- One of two pulls on a small table's drawer, in the nineteenth-century manner.
- Datum: the centre of the face that sits on the drawer front.
- The drawer front is mahogany, 84.5 mm high and 20 mm thick, with the knob at mid-height.
- A 4 x 45 mm wood screw comes through from inside and stands 25 mm proud of the front.
- The tabletop overhangs the drawer front by 19 mm, 59 mm above the knob's centre. Fingers must get round the knob below it.
- Pull: up to 30 N, often all on one knob. It must not work loose by turning.
- Keep it within 40 mm of the drawer front, so that it does not catch clothes.
- 240 a year.

Fingers need something to hook behind, so the knob is a 40 mm dome on a 21 mm neck, which leaves 9.5 mm of undercut all round. The neck still has 8.5 mm of wood around the screw.

It stands 30 mm high. The 2.8 mm pilot is 25 mm deep, which takes all of the screw and leaves 5 mm under the dome. The screw runs into end grain, which holds less well than side grain, so I use that full length.

The base is 41 mm across, a broad flat face for glue that keeps the knob from turning on its single screw.

It is mahogany to match the drawer front, turned from dowel with the dome outward, parted off and drilled in a jig. The neck is 6 mm long with 3 mm radii at both ends, so a lathe tool can get in.

The model, in OpenSCAD:

```openscad
// Knob.

$fn = 96;

KNOB_L = 30;
// [z, diameter, corner radius]
KNOB = [[4, 41, 2], [5, 33, 1.5], [8, 33, 1.5], [9, 21, 3], [15, 21, 3], [18, 40, 3], [24, 40, 5], [KNOB_L, 20, 24]];
PILOT_D = 2.8;
KNOB_PILOT_DEEP = 25;
eps = 0.01;

function unit(v) = v / norm(v);

// Points of the arc of radius r that rounds corner p between its neighbours a and b.
function corner_arc(a, p, b, r) =
    let (
        u = unit(a - p),
        v = unit(b - p),
        half = acos(u * v) / 2,
        centre = p + unit(u + v) * r / sin(half),
        start = p + u * r / tan(half) - centre,
        from = atan2(start[1], start[0]),
        sweep = sign(u[1] * v[0] - u[0] * v[1]) * (180 - 2 * half),
        steps = ceil(abs(sweep) * $fn / 360)
    )
    [for (k = [0 : steps]) centre + r * [cos(from + sweep * k / steps), sin(from + sweep * k / steps)]];

// A polygon of [x, y, corner radius].
module rounded_outline(corners) {
    n = len(corners);
    points = [for (c = corners) [c[0], c[1]]];
    polygon([
        for (i = [0 : n - 1])
            each corners[i][2] > 0
                ? corner_arc(points[(i + n - 1) % n], points[i], points[(i + 1) % n], corners[i][2])
                : [points[i]]
    ]);
}

module knob_outline() {
    rounded_outline([
        [0, 0, 0],
        [KNOB[0][1] / 2, 0, 0],
        for (k = KNOB) [k[1] / 2, k[0], k[2]],
        [0, KNOB_L, 0]
    ]);
}

module knob() {
    rotate_extrude() knob_outline();
}

module pilot() {
    translate([0, 0, -eps]) cylinder(d = PILOT_D, h = KNOB_PILOT_DEEP + eps);
}

difference() {
    knob();
    pilot();
}
```
